- The moving plate of a spring-applied holding brake, 6,000 a year. Springs push it against a friction ring; an electromagnet pulls it back by 0.2 mm.
- All sizes are from the shaft axis. The magnet's inner pole face runs from 22 to 33 mm diameter and carries about 0.9 T at release; the outer pole runs from 50 to 64.
- Six springs, 4.6 across, on a 57 circle at 0°, 60° and so on: 117 N together when shut.
- Friction ring: 43 to 51 mm diameter. Its torque on this plate reaches 1 N m.
- Three fixed posts, 6 across, on a 58 circle at 30°, 150° and 270°, guide the plate and take that torque.
- A shaft collar 19 across turns inside it; the housing round it is 68 wide.
- Dry, warm, some lining dust.

The plate has to carry flux from one pole to the other, so it is low-carbon steel, DC01. It is blanked at one stroke, ground on both sides because the gap is only 0.2 mm, and nickel plated against rust.

Thickness follows from the flux. The inner pole has 475 mm² of face. At its edge the flux crosses π × 33 × 2.8 = 290 mm² of plate, so 0.9 T becomes 1.5 T, which this steel still carries well.

The 22 mm bore matches the inner pole and clears the turning collar by 1.5 mm. The 63 mm outside covers nearly all of the outer pole and backs every spring.

Three slots, open at the edge and 6.2 mm wide, slide on the posts with 0.2 mm of play. At 1 N m the posts together take 1/0.029 = 34 N, a light load on a 2.8 mm edge even if one post carries it all.

The model, in CadQuery:

```python
"""Armature."""

import cadquery as cq

BRAKE_BORE = 22
SPACER_PCD = 58
SPACER_ANGLE = 30
ARMATURE_D = 63
ARMATURE_T = 2.8
SPACER_D = 6
SPACER_PLAY = 0.2

slot_width = SPACER_D + SPACER_PLAY

slots = (
    cq.Workplane("XY")
    .polarArray(SPACER_PCD / 2 + 3, SPACER_ANGLE, 360, 3)
    .slot2D(6 + slot_width, slot_width)
    .extrude(ARMATURE_T)
)

armature = (
    cq.Workplane("XY")
    .circle(ARMATURE_D / 2)
    .circle(BRAKE_BORE / 2)
    .extrude(ARMATURE_T)
    .cut(slots)
)

result = armature
```
